- A hood slides up and down a mast on two sleeves. Near the mast it has side walls but no top. This flat part ties sleeve and wall together on one side; the wall leads the load on to the top.
- Datum: the hood's middle plane (x) and the line through both sleeves (y, outward).
- Sleeve: 58 in diameter, at x = 95, y = 0.
- Wall: inner face at x = 124, 6 thick.
- The hood's top begins at y = 150. Its underside lies 8 above this part, which sits flush with the upper edge of the open wall, just below the bend between wall and top.
- With the hood raised, the mast's bearing lugs and a cylinder stand between the two ribs, out to x = 55 and y = 144.
- Load: under 2 kN along y at the sleeve.
- 144 a year; rain and dust.

The mast's lugs rule out a closed top here, so a narrow shelf along the wall has to do its work. It is an 8 mm S355 plate, 139 long, running from the sleeve to 10 mm past the edge of the hood's top, 8 mm below its underside.

At the sleeve it is 42 wide, with its inner edge at x = 82. Toward the top it widens to 60, which stiffens it but adds no joint, as it doesn't touch the top. The load leaves through the weld along the wall, 139 long: with a 3 mm throat, 2 kN gives about 5 MPa in shear, and its 29 mm lever about 6 MPa in bending. Even at the lugs' outer end it stays about 13 mm clear of them.

The sleeve end is hollowed to the sleeve's own 29 mm radius, so the weld has a close fit and the rib finds its place by itself. Under 2 kN over 42 x 8 mm is about 6 MPa, so strength is no concern. It is cut by laser and turned over for the other side.

The model, in OpenSCAD:

```openscad
// Hood rib. The line through both sleeves lies at y = 355 here.

$fn = 360;

T6 = 6;
T8 = 8;
ROD_X = 95;
ROD_Y = 355;
HOOD_HALF = 130;
HOOD_BACK = 505;
HOOD_IN = HOOD_HALF - T6;
SLEEVE_D = 58;
BEND_R = 60;
eps = 0.01;

module shape() {
    // Rounds only the inner corner at (82, 450).
    offset(r = -BEND_R)
        offset(delta = BEND_R)
            polygon([
                [HOOD_IN, 376],
                [HOOD_IN, HOOD_BACK + 10],
                [64, HOOD_BACK + 10],
                [82, 450],
                [82, 376]
            ]);
}

// A flat plate from z = 0 up, less the hole for the sleeve.
difference() {
    linear_extrude(height = T8)
        shape();
    translate([ROD_X, ROD_Y, -eps])
        cylinder(d = SLEEVE_D, h = T8 + 2 * eps);
}
```
